At the back of a robot's track motor, loose leads lie close to a spinning resolver rotor and shaft end. A cover has to keep them apart.

Requirements, from the motor's axis and the resolver's rear face:

- The resolver's stator is 54 mm across. Its 27 mm rotor and the shaft end flush with the rear face and turn at about 3,000 rpm.
- Three M3 screws on a 46 circle, at 60°, 180° and 300°, clamp cover, resolver and brake together.
- Motor leads pass at radius 22.5, 0°; resolver leads at radius 21, 30°. Each bundle has a soft insulating sleeve 7.2 mm outside.
- Room: a bore of 70 mm, and 10 mm from the resolver to the rim of the motor's lid. Inside that rim, 56 mm across, the leads have a depth of 69 mm from the resolver.
- Sealed, dry space; only the screws' clamping load.
- Two a year.

A closed disc does the job: leads can lie on its back while the rotor turns beneath it. I turn it from 6061, which is light and quick to cut for two pieces.

The disc is 58 across, so it laps the stator and leaves 2.75 mm outside the screw heads' counterbores. It is 8 thick, within the 10 available. A recess of 30 by 2 faces the resolver and clears the 27 mm rotor and the shaft, with 6 mm of metal left over them.

The three screw holes are counterbored 3.5 deep, so that no head stands up to chafe a lead. Two 7 mm holes take the sleeves as a press fit, since a bare aluminium edge would cut insulation. The nearer one still has 2.5 mm of wall to the recess.

The part in FreeCAD (millimetres):

```python
"""Resolver cover."""

import math
import FreeCAD as App
import Part
from FreeCAD import Vector


def circle(count, pitch_d, start=0):
    """Points on a bolt circle."""
    return [polar(pitch_d / 2, start + 360 * k / count) for k in range(count)]


def polar(length, angle):
    return length * math.cos(math.radians(angle)), length * math.sin(math.radians(angle))


CLEARANCE = {2: 2.4, 2.5: 2.9, 3: 3.4, 4: 4.5, 5: 5.5, 6: 6.6, 8: 9, 10: 11}
COUNTERBORE = {3: 6.5, 4: 8, 5: 10, 6: 11, 8: 15}
SLEEVE = (7, 5.4, 10)
HOLDER_D = 58
HOLDER_T = 8
HOLDER_BORED = 3.5
BRAKE_BOLTS = circle(3, 46, 60)
LEAD_HOLE = circle(1, 45)
RESOLVER_LEAD = circle(1, 42, 30)


def turn(*corners):
    """Revolves corners (diameter, z) about Z."""
    points = [Vector(d / 2, 0, z) for d, z in corners]
    section = Part.Face(Part.makePolygon(points + points[:1]))
    return section.revolve(Vector(0, 0, 0), Vector(0, 0, 1), 360)


def drill(points, d, bottom, top):
    """Cutters of diameter d between two heights."""
    return [Part.makeCylinder(d / 2, top - bottom, Vector(x, y, bottom)) for x, y in points]


def make_resolver_cover(edge=0.5):
    """It lies on a track motor's resolver, and keeps the leads off the spinning rotor and the shaft's end."""
    # square outside corners get a lead-in chamfer
    cover = turn(
        (30, edge), (30 + 2 * edge, 0),
        (HOLDER_D - 2 * edge, 0), (HOLDER_D, edge),
        (HOLDER_D, HOLDER_T - edge), (HOLDER_D - 2 * edge, HOLDER_T),
        (0, HOLDER_T), (0, 2), (30, 2),
    )
    cutters = drill(BRAKE_BOLTS, CLEARANCE[3], -1, HOLDER_T + 1)
    cutters += drill(BRAKE_BOLTS, COUNTERBORE[3], HOLDER_T - HOLDER_BORED, HOLDER_T + 1)
    cutters += drill(LEAD_HOLE + RESOLVER_LEAD, SLEEVE[0], -1, HOLDER_T + 1)
    for cutter in cutters:
        cover = cover.cut(cutter)
    return cover


result = make_resolver_cover()
Part.show(result)
```
